This hub joins a robot's wheel arm to its pivot. The arm is a flat 3 mm aluminium plate with a 12.0 mm reamed hole, countersunk at 90° to 13.4 mm on both faces. Use the arm's inner face as datum, with x pointing outward to the wheel.

The hub must stay fixed in the arm for life and sit flush at x 0, because a liner's flange runs there. It holds two flanged polymer liners, 8 mm bore, 9 mm outside and 5.5 mm long including a 0.5 mm flange, which turn on a fixed journal. The wheel's middle is at x 32.5 and loads the arm with 350 N in a fall. The arm must not cock on its journal.

The next pivot is only 20 mm away, so stay within 18 mm across. Wet grit is normal. We need 800 a year.

The wheel is overhung, so the distance between the liners decides the length. In an 18 mm hub their middles are 13 mm apart, and the outer one takes 350 × 30 / 13 = 810 N, about 22 MPa on the 8 × 4.7 mm that the bore backs. A 12 mm hub would nearly double that.

I turn it from 6061-T6. The shank is 11.97 mm, a sliding fit in the arm, with a 9 mm bore for the liners. That bore is masked from the anodising to keep their press fit. So is the shank from its inner end to the collar: a coat would take up most of its 0.03 mm of play, and would crack where the end is riveted. Both mouths of the bore have a 0.3 mm chamfer, since sharp ones can shave the liners as they are pressed in. The inner one is cut after riveting, which would spoil it. A collar, 16 mm across and 1.5 mm thick, seats on the arm's outer face.

On the inner face about 0.2 mm of spare length is riveted into the countersink. It fills a rim 0.7 mm deep and ends flush, provided that a close-fitting steel plug backs the bore meanwhile. Without it some of the metal would flow inward, and spoil the liner's seat. Arm and hub are then one piece, without a screw to work loose.

The model, in build123d:

```python
"""Pivot hub. Its origin is on the arm's inner face, and z points outward, as x does in the brief. Before it is riveted, the metal of its rim stands out there."""

from build123d import *

THICK = 3
CHAMFER = 0.3  # on the outside edge of the outer end, and at both mouths of the bore
SLIDING = 0.03
LINER = (8, 9, 5.5)
PIVOT_HUB_D, PIVOT_HUB_L, HUB_COLLAR_D, HUB_COLLAR, HUB_RIM = 12, 18, 16, 1.5, 0.7  # its rim is riveted into the arm's countersink
UP, DOWN = (Align.CENTER, Align.CENTER, Align.MIN), (Align.CENTER, Align.CENTER, Align.MAX)


def rims(part, r, z):
    """The circular edges of that radius at that height."""
    return [e for e in part.edges().filter_by(GeomType.CIRCLE) if abs(e.radius - r) < 0.001 and abs(e.arc_center.Z - z) < 0.001]


riveted = True

r, bore = (PIVOT_HUB_D - SLIDING) / 2, LINER[1] / 2
spare = HUB_RIM**2 * (r + HUB_RIM / 3) / (r**2 - bore**2)
with BuildPart() as hub:
    Cylinder(r, PIVOT_HUB_L, align=UP)
    with Locations((0, 0, THICK)):
        Cylinder(HUB_COLLAR_D / 2, HUB_COLLAR, align=UP)
    if riveted:
        Cone(r + HUB_RIM, r, HUB_RIM, align=UP)
    else:
        Cylinder(r, spare, align=DOWN)
    Hole(bore)
    chamfer(rims(hub, r, PIVOT_HUB_L) + rims(hub, bore, PIVOT_HUB_L) + rims(hub, bore, 0), CHAMFER)  # the last is cut after riveting: before it, no edge lies at 0

result = hub.part
```
